A fixed strip has to keep glue out of a slot, while a work table that wraps round it slides along. Datum: the top of the two supports it lies on.

The supports are 14 long and 112 wide. Their screw lines are 501 apart, with two M4 screws on each, 68 apart. The screws' threads are 20 to 25 below the datum. At the front the strip butts against a step 12 high, 7 beyond the screw line; the rear support also ends 7 beyond its line.

Between the supports the table's yoke passes 1 below the datum and the table's underside 13 above it. The table's skirts are 115 apart.

An operator may lean on the middle with 100 N, and the table must still run free. Wet glue gets scraped off the top. Quantity: 400 a year.

The strip spans half a metre with 1 mm to spare below, so stiffness decides. A flat 4 mm plate would sag about 6 mm under 100 N. I use the full 12 mm height instead: a 4 mm top with two 12 mm wide feet and a 4 mm lip along each edge. Its second moment is about 7,800 mm⁴, and the sag 100 x 501³ / (48 x 70,000 x 7,800) = 0.5 mm.

This section is constant, so 6063 is extruded to it, sawn to 515 mm and drilled. About 200 m a year justifies a die, and milling would waste most of the metal under the top.

The feet lie on the screw lines, so each M4 screw clamps solid metal. Heads sink 6.5 mm, well under the table. At 112 mm the strip leaves 1.5 mm to each skirt. The top is flat with rounded long edges, so it scrapes clean except at the four screw pockets. These are 7.8 mm across and 2.5 mm deep above the heads, and glue that sets there blocks the key. Press a plastic cap, at most 2.5 mm high, into each once the strip is screwed down.

The model, in FreeCAD:

```python
"""Cover strip."""

import FreeCAD as App
import Part
from FreeCAD import Vector

CLEAR = {3: 3.4, 4: 4.5, 5: 5.5, 6: 6.6, 8: 9}
COUNTERBORE = {3: 6.2, 4: 7.8, 5: 9.5}
STRIP_W = 112
STRIP_H = 12
STRIP_Y0 = 19
STRIP_Y1 = 534
STRIP_HOLE_X = 34
STRIP_SINK = 6.5
POST_L = 14
STRIP_HOLES = [(x, y) for x in (-STRIP_HOLE_X, STRIP_HOLE_X) for y in (STRIP_Y0 + POST_L / 2, STRIP_Y1 - POST_L / 2)]
UP = Vector(0, 0, 1)


def on_z(points, z):
    return [Vector(x, y, z) for x, y in points]


def both_sides(half):
    """An outline from its right half."""
    return half + [(-p[0], *p[1:]) for p in reversed(half) if p[0]]


def outline(corners):
    """A face in the XZ plane through square corners (x, z, radius)."""
    points = [Vector(x, 0, z) for x, z, radius in corners]
    arcs = []
    for i, (x, z, radius) in enumerate(corners):
        p = points[i]
        to_last = (points[i - 1] - p).normalize()
        to_next = (points[(i + 1) % len(points)] - p).normalize()
        inward = to_last + to_next
        center = p + inward * radius
        middle = center - inward * (radius / inward.Length)
        arcs.append((p + to_last * radius, middle, p + to_next * radius))
    edges = []
    for i, (start, middle, end) in enumerate(arcs):
        edges.append(Part.LineSegment(arcs[i - 1][2], start).toShape())
        edges.append(Part.Arc(start, middle, end).toShape())
    return Part.Face(Part.Wire(edges))


def drill(shape, points, way, d, depth):
    """Holes in the face that looks along way. A hole of a thread's major diameter is tapped through."""
    return shape.cut([Part.makeCylinder(d / 2, depth, p, way * -1) for p in points])


def counterbore(shape, points, way, size, depth, sink=None):
    shape = drill(shape, points, way, CLEAR[size], depth)
    return drill(shape, points, way, COUNTERBORE[size], sink or size + 0.2)


def strip_section():
    w, under = STRIP_W / 2, STRIP_H - 4
    return outline(both_sides([(STRIP_HOLE_X - 6, under, 2), (STRIP_HOLE_X - 6, 0, 0.5), (STRIP_HOLE_X + 6, 0, 0.5), (STRIP_HOLE_X + 6, under, 2),
                               (w - 4, under, 2), (w - 4, 0, 0.5), (w, 0, 0.5), (w, STRIP_H, 1.5)]))


strip = strip_section().translated(Vector(0, STRIP_Y0, 0)).extrude(Vector(0, STRIP_Y1 - STRIP_Y0, 0))
strip = counterbore(strip, on_z(STRIP_HOLES, STRIP_H), UP, 4, STRIP_H, STRIP_SINK)

result = strip
Part.show(result)
```
